A small air cylinder has to ride on top of a swivel, above a sliding rail. Your part joins the two. Datum: swivel axis x = y = 0, heights z from the base face, x along the rail.

The swivel's top is at z = 62: two cheeks with a 32.1 mm gap between them, and M4 threads at x = ±6.5, y = ±21. In the gap, a carriage reaches z = 56 and the 15 mm rail z = 60. A 13.6 mm screw head on the rail rises to 63.3 mm and travels backwards from x = −38.

The cylinder's flat underside, 57 mm wide, lies at z = 80. Its two M6 screws come down at x = −41.5, y = ±17 and reach 13 mm below that face. It pushes with up to 350 N along x at z = 97.5.

Two steel pins with 6 mm shanks sit in the sides at x = −43.5, z = 68, heads seated at y = ±28.5; sprung balls press on them with 100 N. 300 a year, indoors.

It is a bridge, 62 mm long and 57 mm wide, milled from 6061 and anodised. It reaches back to x = −50.5 to catch the cylinder's screws and the side pins, and stops at x = 11.5, just past the swivel's front screws.

A channel 22 mm wide runs underneath up to z = 71, so the screw head on the rail passes freely. That leaves a 9 mm roof. Below z = 62 two strips form a 32 mm tongue that fits between the cheeks and squares the part to the rail.

The cylinder's push acts 35.5 mm above the joint: 350 × 35.5 = 12.4 N m. Tipping about the front edge, that puts some 320 N on each rear M4 screw, which is modest. Their heads are sunk 6 mm so the cylinder lies flat.

The M6 threads are 14.5 mm deep for the 13 mm of screw. The pins press into plain 6 mm holes.

CAD program (build123d, mm):

```python
"""Wait adapter."""

from math import radians, tan
from build123d import *

BREAK = 0.5
PLATE = 215
STOP_SHANK = 6
STOP_DEPTH = 6.6
PLUNGER_V = 43.5
PLUNGER_W = 68
PIVOT_TOP = 62
ADAPTER_SCREWS = [(u, v) for u in (-6.5, 6.5) for v in (-21, 21)]
ADAPTER_SINK_D = 8
ADAPTER_SINK = 6
ADAPTER_U, ADAPTER_HALF, CHANNEL_HALF, CHANNEL_W, CHANNEL_NOTCH = (-50.5, 11.5), 28.5, 11, 71, 4
TONGUE = 2
TONGUE_WIDE = 32
WAIT_W = 97.5
BARREL_T = 35
CROSS_U = -41.5
CROSS_V = 17
CROSS_THREAD = 14.5
CROSS_DRILL = 16  # the tap drill's depth in the adapter
PITCH = {3: 0.5, 4: 0.7, 5: 0.8, 6: 1, 8: 1.25, 10: 1, 12: 1.75}  # M10 is fine
CLEAR = {3: 3.4, 4: 4.5, 5: 5.5, 6: 6.6}
RUN_OUT = 2.5  # pitches of tap drill under a blind thread
LOW = (Align.CENTER, Align.CENTER, Align.MIN)
HIGH = (Align.CENTER, Align.CENTER, Align.MAX)


def mouth(at, out):
    """The place of a hole or screw in a face that looks along out."""
    return Plane(origin=at, z_dir=out).location


def half_section(points):
    """The sketch of a turned piece, from (radius, z) points."""
    with BuildSketch(Plane.XZ, mode=Mode.PRIVATE) as sketch:
        with BuildLine():
            Polyline(*points, close=True)
        make_face()
    return sketch.sketch


def rim_points(d, lead):
    """The top of a hole's section, with its lead-in."""
    return [(d / 2 + lead, 0), (d / 2, -lead)] if lead else [(d / 2, 0)]


def drilled(d, depth, lead=0.0, point=True):
    """A hole down from z = 0 that ends in the drill's point."""
    with BuildPart(mode=Mode.PRIVATE) as hole:
        revolve(half_section([(0, 0), *rim_points(d, lead), (d / 2, -depth), (0, -depth - point * d / 2 * tan(radians(20)))]), Axis.Z)
    return hole.part


def tapped(d, depth, through=0.0, lead=0.0):
    """A thread down from z = 0, with the tap drill's run-out."""
    core, end = d - PITCH[d], through or depth + RUN_OUT * PITCH[d]
    with BuildPart(mode=Mode.PRIVATE) as hole:
        revolve(half_section([(0, 0), *rim_points(d, lead), (d / 2, -depth), (core / 2, -depth), (core / 2, -end), (0, -end - core / 2 * tan(radians(20)))]), Axis.Z)
    return hole.part


def sunk(d, sink_d, sink, depth, lead=0.0):
    """A counterbored hole down from z = 0."""
    with BuildPart(mode=Mode.PRIVATE) as hole:
        revolve(half_section([(0, 0), *rim_points(sink_d, lead), (sink_d / 2, -sink), (d / 2, -sink), (d / 2, -depth), (0, -depth)]), Axis.Z)
    return hole.part


def cut(hole, places):
    """Takes a hole out of the piece under construction at each place."""
    with Locations(*places):
        add(hole, mode=Mode.SUBTRACT)


ADAPTER_TOP = WAIT_W - BARREL_T / 2


def adapter_notch():
    with BuildSketch(mode=Mode.PRIVATE) as sketch:
        with Locations((ADAPTER_U[0], 0)):
            RectangleRounded(2 * CHANNEL_NOTCH, 2 * CHANNEL_HALF, 3.5)
    return sketch.sketch


with BuildPart() as adapter:
    for half, low in ((ADAPTER_HALF, PIVOT_TOP), (TONGUE_WIDE / 2, PIVOT_TOP - TONGUE)):
        with Locations((sum(ADAPTER_U) / 2, 0, low)):
            Box(ADAPTER_U[1] - ADAPTER_U[0], 2 * half, ADAPTER_TOP - low, align=LOW)
    with Locations((sum(ADAPTER_U) / 2, 0, CHANNEL_W)):
        Box(PLATE, 2 * CHANNEL_HALF, ADAPTER_TOP, align=HIGH, mode=Mode.SUBTRACT)
    extrude(Pos(0, 0, CHANNEL_W) * adapter_notch(), ADAPTER_TOP - CHANNEL_W, dir=(0, 0, 1), mode=Mode.SUBTRACT)
    cut(sunk(CLEAR[4], ADAPTER_SINK_D, ADAPTER_SINK, ADAPTER_TOP - PIVOT_TOP), [(*p, ADAPTER_TOP) for p in ADAPTER_SCREWS])
    for s in (1, -1):
        cut(tapped(6, CROSS_THREAD, CROSS_DRILL), [(CROSS_U, s * CROSS_V, ADAPTER_TOP)])
        cut(drilled(STOP_SHANK, STOP_DEPTH, BREAK), [mouth((-PLUNGER_V, s * ADAPTER_HALF, PLUNGER_W), (0, s, 0))])

result = adapter.part
```
